- Job: join a hanging post with an optical pod, 21 kg in all, to a concrete soffit.
- Datum: centre of the face that lies on the soffit.
- Soffit side: four 12 mm concrete screws on a 240 mm square, with flange heads 26 mm across, driven from below.
- Post side: four M12 studs on a 130 mm square, put in from above. Their 90° countersunk heads are 26.9 mm across and may not stand proud.
- Centre: a levelling ball with a flat face 70 mm across bears on the underside. An M6 countersunk screw from above holds it.
- Loads: each stud pulls down with 4 kN and the ball pushes up with 16 kN. Knocks add 150 N m.
- Room: 400 mm square.
- Dry indoor air above a false ceiling.
- 200 a year.

The stud heads set the thickness. A 27 mm countersink on a 14 mm hole is 6.5 mm deep, so 8 mm plate leaves a 1.5 mm straight land and 6 mm plate would be too thin.

Strength agrees. Two studs pull 8 kN at 65 mm from the middle, and the ball's rim pushes back at a mean 22 mm. That gives 344 N m on a section 286 mm wide and 8 mm thick, or 113 MPa. S235 yields at 235 MPa, even if the soffit gives no support.

The 300 mm square leaves 30 mm from each anchor's centre to the edge. A knock loads an anchor with 150 / (2 × 0.24) = 313 N, plus about 50 N of weight. The studs also bend the plate's edges away from the concrete, and holding them there takes up to 344 / (2 × 0.12) = 1.43 kN an anchor. So each anchor must carry 1.8 kN.

The outline and anchor holes are laser cut. Stud and centre holes are drilled and countersunk in a jig, all from the upper face, so the plate lies flat on the concrete. Zinc plating is enough in dry air.

The model, in OpenSCAD:

```openscad
// Ceiling plate. The origin is the centre of the underside, with z up; the face on the soffit lies at z = 8.

$fn = 96;

CLEAR_6 = 6.6;
CLEAR_12 = 14;
SINK_6 = 13.5;
SINK_12 = 27;
STUD_AT = 65;
PLATE = 300;
PLATE_T = 8;
PLATE_R = 15;
ANCHOR_AT = 120;
eps = 0.01;

function four(x, y) = [[x, y], [-x, y], [-x, -y], [x, -y]];

module ceiling_plate_sketch() {
    difference() {
        offset(r = PLATE_R)
            square(PLATE - 2 * PLATE_R, center = true);
        for (p = four(ANCHOR_AT, ANCHOR_AT))
            translate(p)
                circle(d = CLEAR_12);
    }
}

// Through hole with a 90 degree countersink in the face at z = PLATE_T
module countersunk_hole(clear, sink) {
    depth = (sink - clear) / 2;
    translate([0, 0, -eps])
        cylinder(d = clear, h = PLATE_T + 2 * eps);
    translate([0, 0, PLATE_T - depth])
        cylinder(d1 = clear, d2 = sink + 2 * eps, h = depth + eps);
}

module plate() {
    difference() {
        linear_extrude(PLATE_T)
            ceiling_plate_sketch();
        for (p = four(STUD_AT, STUD_AT))
            translate(p)
                countersunk_hole(CLEAR_12, SINK_12);
        countersunk_hole(CLEAR_6, SINK_6);
    }
}

plate();
```
